A ball feeder is enclosed by two housing halves that meet on its centre plane; this is the half away from the user. Datum: riser axis at the base's top, x forward, v up, depth from the centre plane, mm.

- Other half: 2.9 mm screws at (-59, 32), (-59, 119) and (70, 120), driven from this side.
- Ball guide: lugs that reach depth 2.5, screwed through at (40, 72), (176, 32) and (184.5, 116).
- Column, x -51.5 to 30, passes through from bottom to top. Its side at depth 35 has M4 threads at (-18, 20) and (-18, 114).
- Funnel: two round spigots, 48 mm at x 155 and 27 mm at x 96, ending at v 123.5, each with a 4.3 mm side hole at v 128. Funnel, bowl and balls weigh about 6 N.
- A 6 mm cable leaves at (84, 116) through a strain relief bushing, hole 11.1 x 10.
- A 10 mm rim rises from the base at x -63.
- 2,000 a year, indoors.

The column, at depth 35, is the widest thing inside, so this half is 42 mm deep with a 2.5 mm wall. It runs from x -73 to 196 and is 134 mm high. It is moulded in ABS and opens toward the centre plane, so nearly everything forms in the direction of pull.

The halves close round the funnel's spigots. A moulded 4.1 mm peg enters each side hole, so the hopper is held without screws of its own.

The screws enter here. Hollow towers run from the outer face to the centre plane, or to the guide's lugs, with 6.4 mm wells for the heads. Short screws then do for a deep housing. Two more bosses reach the column's side, where M4 screws tie the housing to it.

A low plinth surrounds the column where it leaves the top. The cable's hole has two flats and a shallow spot face for its bushing.

The model, in CadQuery:

```python
"""Feed housing far."""

import math
import cadquery as cq

WALL = 2.5
DRAFT, FINE = 1, 0.6  # degrees: on walls; on bosses, ribs and bores
CLEAR_3 = 3.4
CLEAR_4 = 4.5
TOWER_D, WELL_D = 10, 6.4  # a hollow boss, and the well for the screw's head in it
BUSHING_HOLE, BUSHING_FLATS, BUSHING_HEAD, BUSHING_SINK = 11.1, 10, 14.1, 0.2  # strain relief bushing for a 6 mm cable
UPSTAND_X = -63
UPSTAND_D = 10
HOUSING_X0, HOUSING_X1, HOUSING_H, HOUSING_Y, HOUSING_R = -73, 196, 134, 42, 36
THROAT_X, THROAT_D, POST_X, POST_D, POST_RING_D = 155, 48, 96, 27, 48
GUIDE_MOUTH = 123.5
HOUSING_SCREWS = [(-59, 32), (-59, 119), (70, 120)]
GUIDE_LUGS = [(40, 72), (176, 32), (184.5, 116)]
COLUMN_PADS = [(-18, 20), (-18, 114)]
TRUNK_AT = (84, 116)
SPIGOTS = [(THROAT_X, THROAT_D), (POST_X, POST_D)]
PEG_V = 128
PEG_D = 4.2
LOWER_REAR = -44.5
LOWER_STEP = 10
LOWER_FRONT = 30
LOWER_Y = 35
LOWER_NOSE_Y = 28
LOWER_RAIL = -51.5
LOWER_RAIL_Y = 8.5


def lean(height, draft=DRAFT):
    """How far a drafted wall leans over that height."""
    return height * math.tan(math.radians(draft))


def block(x0, x1, y0, y1, height):
    """A drafted block that stands on the parting plane."""
    return (
        cq.Workplane("XY", origin=((x0 + x1) / 2, (y0 + y1) / 2, 0))
        .rect(x1 - x0, y1 - y0)
        .extrude(height, taper=DRAFT)
    )


def posts(places, d, tip, root):
    """Drafted bosses or cored holes, d across at the tip and wider toward the root."""
    length = root - tip
    cone = cq.Solid.makeCone(d / 2, d / 2 + lean(length, FINE), length)
    return (
        cq.Workplane("XY", origin=(0, 0, tip))
        .pushPoints(places)
        .eachpoint(lambda loc: cone.moved(loc))
    )


def housing_block(inset, height):
    """The housing's drafted outline, inset by a wall or not."""
    profile = (
        cq.Sketch()
        .rect(HOUSING_X1 - HOUSING_X0 - 2 * inset, HOUSING_H - 2 * inset)
        .vertices(">X and <Y").fillet(HOUSING_R - inset).reset()
        .vertices(">X and >Y").fillet(6 - inset).reset()
        .vertices("<X").fillet(4 - inset).reset()
    )
    return (
        cq.Workplane("XY", origin=((HOUSING_X0 + HOUSING_X1) / 2, HOUSING_H / 2, 0))
        .placeSketch(profile)
        .extrude(height, taper=DRAFT)
    )


def housing_room():
    column = (
        cq.Workplane("XZ", origin=(0, -2, 0))
        .polyline([
            (LOWER_RAIL - 0.5, 0),
            (LOWER_FRONT + 0.6, 0),
            (LOWER_FRONT + 0.1, LOWER_NOSE_Y + 0.2),
            (LOWER_STEP + 0.3, LOWER_NOSE_Y + 0.2),
            (LOWER_STEP + 0.1, LOWER_Y + 0.2),
            (LOWER_REAR - 0.1, LOWER_Y + 0.2),
            (LOWER_REAR - 0.6, LOWER_RAIL_Y + 0.3),
            (LOWER_RAIL - 0.3, LOWER_RAIL_Y + 0.3),
        ])
        .close()
        .extrude(-(HOUSING_H + 8))
        .edges("|Y").edges(">(1,0,1)").fillet(12)
    )
    room = housing_block(WALL, HOUSING_Y - WALL).union(column)

    for x, d in SPIGOTS:  # the halves close round the funnel's spigots, with a peg in each
        rib = (
            cq.Workplane("XY")
            .rect(3, HOUSING_H - PEG_V + 2)
            .extrude(HOUSING_Y - d / 2, taper=FINE)
            .rotate((0, 0, 0), (1, 0, 0), 180)
            .translate((x, (PEG_V - 2 + HOUSING_H) / 2, HOUSING_Y))
        )
        length = HOUSING_H + 6 - GUIDE_MOUTH
        r = (d + 0.1) / 2
        spigot = cq.Solid.makeCone(
            r, r + lean(length, FINE), length, cq.Vector(x, GUIDE_MOUTH, 0), cq.Vector(0, 1, 0)
        )
        room = (
            room.cut(rib)
            .union(cq.Workplane(obj=spigot))
            .cut(posts([(x, PEG_V)], PEG_D - 0.1, d / 2 - 2.3, HOUSING_Y))
        )

    upstand = cq.Workplane("XZ", origin=(UPSTAND_X, -2, 0)).circle((UPSTAND_D + 0.6) / 2).extrude(-7)
    return (
        room.union(upstand)
        .cut(posts(HOUSING_SCREWS, TOWER_D, 0, HOUSING_Y))
        .cut(posts(GUIDE_LUGS, TOWER_D, WALL, HOUSING_Y))
        .cut(posts(COLUMN_PADS, 9, LOWER_Y, HOUSING_Y))
    )


def bushing_hole(place):
    """A hole with two flats and a spot face; place is the bushing's seat."""
    seat = cq.Workplane("XY", origin=place)
    depth = WALL + 0.2
    flats = seat.rect(BUSHING_HOLE + 1, BUSHING_FLATS).extrude(-depth)
    hole = seat.circle(BUSHING_HOLE / 2).extrude(-depth).intersect(flats)
    spot_face = cq.Workplane("XY", origin=place).circle((BUSHING_HEAD + 0.4) / 2).extrude(1)
    return hole.union(spot_face)


floor = WALL  # the screws enter from the far side

half = housing_block(0, HOUSING_Y).faces(">Z").edges().fillet(1.5)

# plinth round the column
half = half.union(block(LOWER_RAIL - 3, LOWER_FRONT + 3, HOUSING_H - 1.5, HOUSING_H + 2.5, LOWER_Y + 3))

post_r = POST_RING_D / 2
post_ring = block(POST_X - post_r - 2, POST_X + post_r + 2, HOUSING_H - 1.5, HOUSING_H + 2, post_r + 1).intersect(
    cq.Workplane("XZ", origin=(POST_X, HOUSING_H + 3, 0)).circle(post_r).extrude(5.5)
)
half = half.union(post_ring).cut(housing_room())

for places, tip in ((HOUSING_SCREWS, 0), (GUIDE_LUGS, WALL)):
    half = half.cut(posts(places, WELL_D, tip + floor, HOUSING_Y))
    half = half.cut(posts(places, CLEAR_3, tip, tip + floor))

half = half.cut(posts(COLUMN_PADS, CLEAR_4, LOWER_Y, HOUSING_Y))
half = half.cut(bushing_hole((*TRUNK_AT, HOUSING_Y - BUSHING_SINK)))

result = half.mirror("XY")
```
